The tilt shaft of a camera head leaves the aluminium housing on both sides, and each end needs its bearing and weather seal held in line. The housing's wall is only 5 mm thick there, with a 48 mm bore. Measure from its milled outer face, the floor of a round recess 66.4 mm across and 1 mm deep.

- Bearing: 20 × 42 × 12, with its inner side 11 mm inside the face, against the shaft's shoulder or, at one end, a wave washer that presses with 80 N.
- Seal: 20 × 32 × 7, outboard of the bearing.
- Threads: four M3 in the wall, on a 57 circle at 45°.
- A camera pod turns with the shaft; its flat side is 13 mm outside the face.

The shaft tilts 90° each way. Somebody may shove a pod with 210 N: inward, which drives the shaft and the far bearing outward, or across, which puts 210·173/108 = 340 N on the near bearing. Rain and jets, IP55. 200 a year.

Five millimetres of wall can't seat a 12 mm bearing, so the cartridge brings its own depth. All its seats are round and share one axis, which makes it a turned part; 6061-T6, anodised black, stands the weather.

A spigot, 47.96 mm across, centres it in the housing and reaches 11 mm inside. The bearing seat is bored from that end, 41.98 mm and 12 deep, leaving a 3 mm wall round it. It ends at a shoulder, so a shaft driven outward pushes the bearing against solid metal. At the end without the washer, the shove and the washer's push add up: 210 + 80 = 290 N hangs on four M3 screws, about 73 N each.

The seal's 32 mm bore opens from the outer end. It is 10 mm deep, so the 7 mm seal can sit below the rim.

The flange is 66 mm across and 11 thick. It ends 2 mm short of the turning pod, and the four screw heads are countersunk to keep that gap.

The shaft's seal doesn't close the joint with the housing, and the M3 threads go right through the wall. So the spigot is set in liquid gasket, and the screws go in with sealing thread locker.

The model, in CadQuery:

```python
"""Bearing cartridge. z runs outward along the tilt axis from the middle of the head; the housing's milled face is at z = 59."""

import cadquery as cq

HEAD_W = 120
SKIM = 1
CARTRIDGE_FLANGE = 66
CARTRIDGE_PCD = 57
TILT_BEARING_X = 48
POD_X = 119
POD_W = 94
POD_IN_X = POD_X - POD_W / 2
CLEAR = {2: 2.4, 3: 3.4, 4: 4.5, 5: 5.5, 6: 6.6, 8: 9, 10: 10.5}
SINK = {3: 6.9, 4: 9.2}  # for ISO 10642 heads

CARTRIDGE_SEAT = HEAD_W / 2 - SKIM
CARTRIDGE_END = POD_IN_X - 2
CARTRIDGE = [(21.5, TILT_BEARING_X), (23.5, TILT_BEARING_X), (23.98, TILT_BEARING_X + 0.5), (23.98, CARTRIDGE_SEAT), (CARTRIDGE_FLANGE / 2, CARTRIDGE_SEAT), (CARTRIDGE_FLANGE / 2, CARTRIDGE_END - 0.5),
             (CARTRIDGE_FLANGE / 2 - 0.5, CARTRIDGE_END), (16.5, CARTRIDGE_END), (16, CARTRIDGE_END - 0.5), (16, TILT_BEARING_X + 12), (20.99, TILT_BEARING_X + 12), (20.99, TILT_BEARING_X + 0.5)]

cartridge = (
    cq.Workplane("XZ")
    .polyline(CARTRIDGE)
    .close()
    .revolve(360, (0, 0, 0), (0, 1, 0))
    .faces(">Z")
    .workplane()
    .polarArray(CARTRIDGE_PCD / 2, 45, 360, 4)
    .cskHole(CLEAR[3], SINK[3], 90)
)

result = cartridge
```
